Design the hollow pivot on the right side of a robot's shoulder. It is screwed into a fixed cheek, and the arm's bearing and seal sit round it. The datum is its seat in the cheek, a 111 mm recess 2.5 mm deep with M3 threads on a 100 mm circle: six at 0°, 60° and so on for this part, and four at 30°, 150°, 210° and 330° whose screws also hold a cable guide on top. The cheek's bore is 90.04 mm, with an O-ring at its mouth. Inward from the datum, a 90 mm seal lip runs between 11.5 and 18.5 mm and a 90 mm bearing sits from 18.5 to 26.5 mm. A 60 mm square motor with 4 mm corner radii must pass through. A crash puts about 2.4 kN on the bearing; water reaches the seal. 300 a year.

The motor decides the bore: 60 mm square with 4 mm corners measures 81.5 mm across, so I bore 84. The bearing fixes the outside at 90, which leaves a 3 mm wall. At 2.4 kN, 22.5 mm from the seat, the bending stress is 54,000 / 17,300 = 3 MPa, so the thin wall is no worry.

The seal lip needs a hard, smooth track that does not rust. That means 420 stainless steel, turned from tube, hardened, and ground to 90 mm in one pass for seal and bearing, so that the two run true to each other.

The barrel is 27.5 mm long. Its last millimetre is a 20° taper, which lets it slip through the O-ring without cutting it, and the bearing still has its full width on the straight part. The taper alone comes down only to 89.3 mm and ends in a sharp corner. The seal's free lip is 1 to 2 mm under 90, so it would meet that corner and could be cut. I therefore round the end to a radius of 1 mm, which brings it down to 89.3 - 2 × 0.7 = 87.9 mm, just under the smallest lip. This radius is polished. The blunt corner where the taper starts is polished round too, though the solid shows it sharp. The flange is 110 mm across and 2.5 mm thick, so it lies flush in the recess. It has ten equal 3.4 mm holes, six for its own screws and four for the guide's.

CAD program (CadQuery, mm):

```python
"""Shoulder stub."""

import math
import cadquery as cq

BEARING_2_D = 90
CLEAR = {3: 3.4, 4: 4.5, 5: 5.5, 6: 6.6}
HUB_OD = 110
HUB_PCD = 100
STUB_2_T = 2.5
STUB_2_BORE = 84
STUB_2_END = 27.5
GUIDE_EARS = (30, 150, 210, 330)
EDGE = 0.4
LEAD_ANGLE = 20  # the end taper's angle; the corner where it starts is polished round
STUB_LEAD = 1  # the length of the taper on the end, where it passes an O-ring
STUB_ROUND = 1  # the polished radius at the taper's end, which spreads the seal's lip


def polar(r, angle):
    """The point at a radius and an angle."""
    return r * math.cos(math.radians(angle)), r * math.sin(math.radians(angle))


flange_r, seat_r, bore_r = HUB_OD / 2, BEARING_2_D / 2, STUB_2_BORE / 2

# Half the section as (radius, z), with its edges broken
profile = [
    (bore_r + EDGE, -STUB_2_T),
    (flange_r - EDGE, -STUB_2_T),
    (flange_r, -STUB_2_T + EDGE),
    (flange_r, -EDGE),
    (flange_r - EDGE, 0),
    (seat_r, 0),
    (seat_r, STUB_2_END - STUB_LEAD),
    (seat_r - STUB_LEAD * math.tan(math.radians(LEAD_ANGLE)), STUB_2_END),
    (bore_r + EDGE, STUB_2_END),
    (bore_r, STUB_2_END - EDGE),
    (bore_r, -STUB_2_T + EDGE),
]

# Screw holes through the flange: the hub's six and those of the guide's ears
hole_angles = [*range(0, 360, 60), *GUIDE_EARS]
holes = (
    cq.Workplane("XY", origin=(0, 0, -STUB_2_T - 1))
    .pushPoints([polar(HUB_PCD / 2, angle) for angle in hole_angles])
    .circle(CLEAR[3] / 2)
    .extrude(STUB_2_T + 1.5)
)

result = (
    cq.Workplane("XZ")
    .polyline(profile)
    .close()
    .revolve(360, (0, 0, 0), (0, 1, 0))
    .cut(holes)
    .faces(">Z")
    .edges(cq.selectors.RadiusNthSelector(-1))
    .fillet(STUB_ROUND)
)
```
